The back of the drone's body needs a wall that keeps out spray and holds the main power socket. It stands between two 3 mm plates, 50 mm apart. Each plate has two slots for it, 60 mm either side of the middle. They are 2.3 mm wide with round ends, 16 mm between the end centres. The arm blocks leave 186 mm of free length.

The socket's body is 29 mm high and 16.5 mm wide. Its centre is at mid-height, 50 mm to the right (+x) of the middle, seen from inside the body. Its flange lies on the inside and takes M3 screws 18.5 mm above and below that centre. An operator pulls the plug by hand many times a day. The wall is glued to the lower plate. The upper plate must lift off for service. The hood over the body hangs 7 mm below the wall's top edge, just outside it. Quantity: 150 a year.

This wall carries only the pull on the plug, so 2 mm phenolic laminate, routed from sheet, is enough. It also insulates round the socket. At 184 mm long it clears the arm blocks by about 1 mm at each end. Left open, these two slots would let spray in over the full 50 mm of height, so each is filled with a bead of neutral-cure silicone sealant once the panel is glued in. The bead stops 2 mm below the panel's top edge, so that the upper plate still lifts, and the hood shelters what stays open.

Two tabs at the top and two at the bottom enter the plates. They are 2.8 mm long, so they stay below the outer faces, and their corners are chamfered by 1 mm because the upper plate has to find all its tabs at once. A round cutter would leave a radius at the root of each tab and hold the panel off the plate. A 3.2 mm relief in each corner prevents that. It leaves a half-round hole 1.6 mm high beside the tab: the panel is glued in with thick epoxy, which fills the four at the bottom, and the hood shelters the four at the top.

The socket's window is 16.9 × 29.4 mm, 0.2 mm clear all round. Two 3.4 mm holes take its screws. With the flange inside, pulling the plug presses it against the panel.

CAD program (CadQuery, mm):

```python
"""Rear panel, drawn flat about its middle: y is up, and z = 0 is the outer face."""

import cadquery as cq

CLEAR = {3: 3.4, 4: 4.5}
ARM_Z = 387
BODY_H = 56
PLATE_T = 3
PANEL_T = 2
BELLY_Z, DECK_Z = ARM_Z - BODY_H / 2, ARM_Z + BODY_H / 2
FLOOR_Z, CEILING_Z = BELLY_Z + PLATE_T, DECK_Z - PLATE_T
ROOM_H = CEILING_Z - FLOOR_Z
END_PANEL_L = 184  # a bead of silicone fills the slot left at each end
END_TABS = (-60, 60)
TAB_W = 16
TAB_H = 2.8
TAB_RELIEF = 3.2  # the glue fills the lower ones
TAB_LEAD = 1
QS8 = (26, 13.5)
QS8_WALL = 1.5
KEY_X = 50
KEY_SCREW = 18.5


def panel(length, tabs):
    """A wall with tabs, placed evenly about its middle, on both long edges."""
    edge = ROOM_H / 2
    tip = edge + TAB_H
    side = TAB_W / 2
    r = TAB_RELIEF / 2
    outline = cq.Workplane("XY").moveTo(-length / 2, -edge)
    for s in (1, -1):  # top edge, then the bottom one half a turn round
        outline = outline.lineTo(-s * length / 2, s * edge)
        for x in tabs:
            outline = (
                outline.lineTo(s * (x - side - 2 * r), s * edge)
                # corner reliefs
                .threePointArc(
                    (s * (x - side - r), s * (edge - r)), (s * (x - side), s * edge)
                )
                .lineTo(s * (x - side), s * (tip - TAB_LEAD))
                .lineTo(s * (x - side + TAB_LEAD), s * tip)
                .lineTo(s * (x + side - TAB_LEAD), s * tip)
                .lineTo(s * (x + side), s * (tip - TAB_LEAD))
                .lineTo(s * (x + side), s * edge)
                .threePointArc(
                    (s * (x + side + r), s * (edge - r)),
                    (s * (x + side + 2 * r), s * edge),
                )
            )
        if s == 1:
            outline = outline.lineTo(length / 2, edge)
    return outline.close().extrude(PANEL_T)


QS8_SOCKET = tuple(size + 2 * QS8_WALL for size in QS8)

socket = (
    cq.Workplane("XY", origin=(KEY_X, 0, 0))
    .rect(QS8_SOCKET[1] + 0.4, QS8_SOCKET[0] + 0.4)
    .extrude(PANEL_T)
    .edges("|Z")
    .fillet(2)
)
screws = (
    cq.Workplane("XY", origin=(KEY_X, 0, 0))
    .pushPoints([(0, -KEY_SCREW), (0, KEY_SCREW)])
    .circle(CLEAR[3] / 2)
    .extrude(PANEL_T)
)

result = panel(END_PANEL_L, END_TABS).cut(socket).cut(screws)
```
